Centre of a 152 mm omnidirectional wheel on a powered chair. It joins two rows of rollers and runs on a fixed axle.

- Axle 12 mm, with 46 mm between its supports; spacers fill what the hub leaves.
- Each row is a 10 mm stack with a 40 mm bore. Its inner face lies 5 mm from the wheel's middle plane, in a recess 96 mm across.
- Four M4 screws pass through both rows, equally spaced on a 54 mm circle. The second row is mounted a quarter turn on.
- Load: 1,050 N upward; or 480 N sideways at the floor, 76 mm below the axle, with 400 N upward. The upward load may stand on one row alone.
- 214 rpm, street dirt and rain.
- 120 a year.

The sideways push governs. It tips the hub with 480 × 76 = 36.5 N m. Two sealed 6201 bearings with centres 18 mm apart answer with 2,030 N each; the 400 N, on a row 10 mm off the middle, adds up to 420. Together that is 2,450 N, under the static rating of about 3,100. A single bearing could not hold the moment. So the hub is 28 mm long: two 10 mm seats and an 8 mm shoulder between them.

A flange 10 mm thick puts both roller stacks at their 5 mm. Its 68 mm diameter leaves 4.7 mm of metal outside the screw holes and fits the recess. Beside it, seats of 39.9 mm centre the stacks; they end 1 mm short of the stacks' outer faces, so that the screws clamp on the flange. The holes stand at 90°, which allows the quarter turn.

It is a round part, turned from 6061 bar. The wall over the bearings is 4 mm.

CAD program (CadQuery, mm):

```python
"""Omni hub."""

import cadquery as cq

CLEAR = {3: 3.4, 4: 4.5, 5: 5.5, 6: 6.6, 8: 9}
BEARINGS = {6001: (12, 28, 8), 6004: (20, 42, 12), 6008: (40, 68, 15), 6201: (12, 32, 10), 6202: (15, 35, 11)}
TIGHT = 0.02  # bearing seats are N7
OMNI_PLATE_T = 8
OMNI_ROW = 10
OMNI_DISH = 3
OMNI_HUB_D = 40
OMNI_HUB_L = 28
OMNI_SCREW_R = 27

OMNI_FLANGE = OMNI_ROW - OMNI_PLATE_T + OMNI_DISH

_, outer, width = BEARINGS[6201]
flange, seat = OMNI_FLANGE, OMNI_HUB_D - 0.1

hub = (
    cq.Workplane("XY")
    .cylinder(2 * flange, 68 / 2)
    .faces("|Z")
    .edges()
    .chamfer(0.5)
    .union(cq.Workplane("XY").cylinder(OMNI_HUB_L, seat / 2))
)

# a bearing in each end
hub = (
    hub.faces(">Z")
    .workplane(origin=(0, 0, 0))
    .cboreHole(outer - 4, outer - TIGHT, width)
    .faces("<Z")
    .workplane(origin=(0, 0, 0))
    .cboreHole(outer - 4, outer - TIGHT, width)
    .faces("<Z or >Z")
    .edges()
    .chamfer(0.5)
)

# a quarter turn sets the second row half a pitch on
hub = (
    hub.faces(">Z")
    .workplane(origin=(0, 0, 0))
    .polarArray(OMNI_SCREW_R, 0, 360, 4)
    .hole(CLEAR[4])
)

result = hub
```
